- In a desktop 3D printer, a stepper motor pulls the bed by a belt. It is bolted at one end only, and this part stops its free end from swinging back.
- Datum: axis of the lower of two level M8 threaded rods behind the motor. The upper rod is 22 mm above it.
- The motor's flat rear side stands upright 8.85 in front of both axes, flat from 4 to 34 above the datum.
- The belt pulls forward with up to 78 N, 9 to the left of the motor bracket's middle.
- Free rod: from 14 to 36 to the right of that middle. The bench is 11 below the datum.
- The rods are already nutted up when the part goes on; the motor comes after it.
- 30,000 a year.

The bracket acts as a pivot. With the spacer 28 to its right, the belt's pull arrives as 78 × 9 / 28 = 25 N of plain compression, so the hard part is fitting it to rods whose ends are closed.

Two open clips solve that. Their mouths are 7.3 wide for an 8 mm rod and flare outward as a lead-in; behind them the bore is 8.04. They open to the rear, so the spacer is pushed on from the front. Once the motor is in, it blocks the only way off, and no screw is needed.

A flat bar, 5 thick and 34 high, joins the clips and touches the motor. The section is the same over its whole 8 mm width, so it prints lying flat in ABS. The clip walls, about 2 thick, then bend along the layers instead of peeling them apart.

The model, in build123d:

```python
"""Y motor spacer. Clips on both rear rods and backs up the motor's far end."""

from build123d import *

M8 = 8
MOTOR_S = 42.3
CROSS_Z = (11, 33)
REAR_Y = 116
Y_MOTOR = Vector(14, 86, 30)  # middle of the motor's face
Y_SPACER_T = 8
CUT = Mode.SUBTRACT


def side(x):
    """A sketch plane with y to the right and z up, which extrudes toward +x."""
    return Plane.YZ.offset(x)


gap, reach = CROSS_Z[1] - CROSS_Z[0], REAR_Y - Y_MOTOR.Y - MOTOR_S / 2
with BuildPart() as spacer:
    with BuildSketch(side(0)):
        block_h = gap + 12
        with Locations((-reach + 2.5, gap / 2)):
            RectangleRounded(5, block_h, 1.5)
        with Locations((0, 0), (0, gap)):
            Circle(6)
            Circle(M8 / 2 + 0.02, mode=CUT)
            Polygon((0, -3.65), (2.5, -3.65), (7, -5.5), (7, 5.5), (2.5, 3.65), (0, 3.65), align=None, mode=CUT)
    extrude(amount=Y_SPACER_T)

result = spacer.part
```
